The water pump and the oil pump of a diesel engine are each driven by a gear on the pump's shaft. Both need the same gear.

- Driver: a spur gear with 46 teeth, module 4, pressure angle 20 degrees, 30 mm wide, turning at 1,174 rpm. Its axis is 132 mm from the pump's.
- The pump must turn at 2,700 rpm and takes 20 N m. The water pump's shaft also drives a charging alternator, which adds about 6 N m.
- Shaft seat: 25.04 mm diameter, from 6 to 36 mm in front of the engine block's face, with a parallel key 8 × 7 × 22 mm.
- The gear case's inner wall is 42 mm in front of that face.
- Engine oil wets the teeth. The set runs every day at remote stations.
- Make 100 a year.

Speed and centre distance give the tooth count: 46 × 1,174 / 2,700 = 20 teeth, and (46 + 20) × 4 / 2 = 132 mm. Twenty teeth at 20 degrees can be hobbed without undercutting the roots, so the profile needs no shift.

The teeth carry little. At a 40 mm pitch radius, 26 N m is 650 N, and 650 / (30 × 4 × 0.32) gives 17 MPa at the root. Wear over years of daily running is the concern, so the gear is 16MnCr5, case-hardened after hobbing. The teeth are thinned by 0.2 mm for backlash.

The face is 30 mm wide, like the driver and the seat, and leaves 6 mm to the block and to the case. The body stays a plain disc: 19 mm of metal remains between keyway and tooth root.

The bore is ground to 25 mm after hardening, for a 0.04 mm press fit with the key as backup. A 0.5 mm chamfer at the rear starts it on the shaft.

The part in build123d (millimetres):

```python
"""Pump gear. x runs forward from its rear face, which stands 6 mm in front of the engine block's face."""

import math
from collections import namedtuple
from build123d import *

Key = namedtuple("Key", "w h length shaft hub")  # DIN 6885 A, with the depths of both keyways
PUMP_GEAR_KEY = Key(8, 7, 22, 4, 3.3)
PUMP_GEAR_SEAT = 25
MODULE = 4
BACKLASH = 0.2
GEAR_W = 30
PUMP_TEETH = 20
PX = (1, 0, 0)
PY = (0, 1, 0)
PZ = (0, 0, 1)
BOTH = (-1, 1)
ACROSS = {"X": (Plane.YZ, Vector(PX)), "Y": (Plane.XZ, Vector(PY)), "Z": (Plane.XY, Vector(PZ))}
CUT = Mode.SUBTRACT


def polar(r, angle, centre=(0, 0)):
    return centre[0] + r * math.cos(math.radians(angle)), centre[1] + r * math.sin(math.radians(angle))


def spaced(first, last, count):
    return [first + (last - first) * k / (count - 1) for k in range(count)]


def rounded_edges(points, radii, closed):
    """Lines through the points, with an arc at each corner that has a radius."""
    corners = []
    for k, (p, r) in enumerate(zip(points, radii)):
        if not r:
            corners.append((p, None, p))
            continue
        a, b = (points[k - 1] - p).normalized(), (points[(k + 1) % len(points)] - p).normalized()
        half = math.acos(a.dot(b)) / 2
        corners.append((p + a * (r / math.tan(half)), p + (a + b).normalized() * (r / math.sin(half) - r), p + b * (r / math.tan(half))))
    edges = []
    for k, (start, middle, end) in enumerate(corners):
        if middle is not None:
            edges.append(Edge.make_three_point_arc(start, middle, end))
        after = corners[(k + 1) % len(corners)][0]
        if (closed or k + 1 < len(corners)) and (after - end).length > 1e-6:
            edges.append(Edge.make_line(end, after))
    return edges


def outline(*corners):
    """A closed outline through (u, v) or (u, v, corner radius)."""
    return Face(Wire(rounded_edges([Vector(*c[:2]) for c in corners], [c[2] if len(c) > 2 else 0 for c in corners], True)))


def rect(u0, u1, v0, v1, r=0):
    return outline((u0, v0, r), (u1, v0, r), (u1, v1, r), (u0, v1, r))


def gear_outline(teeth, phase=0, shift=0):
    """Involute spur gear, 20 degrees, with the middle of a tooth at the angle phase."""
    pressure, pitch = math.radians(20), MODULE * teeth / 2
    base, tip, root = pitch * math.cos(pressure), pitch + MODULE * (1 + shift), pitch - MODULE * (1.25 - shift)
    thick = MODULE * (math.pi / 2 + 2 * shift * math.tan(pressure)) - BACKLASH
    rise = MODULE * min(0.5, 0.25 + 5 / teeth)  # of the fillet that the hob leaves
    fillet_top = root + rise
    rolls = spaced(math.sqrt(max(fillet_top / base, 1) ** 2 - 1), math.sqrt((tip / base) ** 2 - 1), 5)
    flank = [(base * math.hypot(1, t), math.degrees(thick / 2 / pitch + math.tan(pressure) - pressure - t + math.atan(t))) for t in rolls]
    foot, land, step, edges = flank[0][1], flank[-1][1], 360 / teeth, []
    spread = math.degrees(0.85 * rise / root)
    for k in range(teeth):
        a = phase + k * step
        for side in BOTH:
            edges.append(Edge.make_spline([Vector(polar(r, a + side * h)) for r, h in flank]))
            edges.append(Edge.make_three_point_arc(*[polar(root + up * rise, a + side * (foot + out * spread)) for up, out in ((1, 0), (0.3, 0.3), (0, 1))]))
            if fillet_top < base:
                edges.append(Edge.make_line(polar(fillet_top, a + side * foot), polar(base, a + side * foot)))
        edges.append(Edge.make_three_point_arc(*[polar(tip, a + h) for h in (-land, 0, land)]))
        edges.append(Edge.make_three_point_arc(*[polar(root, a + h) for h in (foot + spread, step / 2, step - foot - spread)]))
    return Face(Wire(edges))


def pad(axis, start, end, *faces, mode=Mode.ADD):
    """Extrudes outlines along an axis, from start to end."""
    plane, way = ACROSS[axis]
    extrude([face.moved(Location(way * start) * plane.location) for face in faces], amount=end - start, dir=way, mode=mode)


def pocket(axis, start, end, *faces):
    pad(axis, start, end, *faces, mode=CUT)


def turned(axis, *profile, at=(0, 0), mode=Mode.ADD):
    """Revolves a profile of (place along the axis, radius[, corner radius]) about a line through at."""
    plane, way = ACROSS[axis]
    origin = plane.from_local_coords(at)
    section = outline(*profile).moved(Plane(origin, x_dir=way, z_dir=way.cross(plane.x_dir)).location)
    revolve(section, Axis(origin, way), mode=mode)


def seat(axis, mouth, end, d, lead=1, at=(0, 0), through=False):
    """A bore with a lead-in at its mouth, or at both ends."""
    r, inward = d / 2, math.copysign(lead, end - mouth)
    far = [(end - inward, r), (end, r + lead)] if through else [(end, r)]
    turned(axis, (mouth, 0), (mouth, r + lead), (mouth + inward, r), *far, (end, 0), at=at, mode=CUT)


def keyway(key, start, end, d):
    """The keyway through the top of a bore along x."""
    pocket("X", start, end, rect(-key.w / 2, key.w / 2, 0, d / 2 + key.hub))


teeth = PUMP_TEETH
bore = PUMP_GEAR_SEAT
key = PUMP_GEAR_KEY
phase = 0

with BuildPart() as part:
    pad("X", 0, GEAR_W, gear_outline(teeth, phase))
    seat("X", 0, GEAR_W, bore, 0.5)
    if key:
        keyway(key, 0, GEAR_W, bore)

result = part.part
```
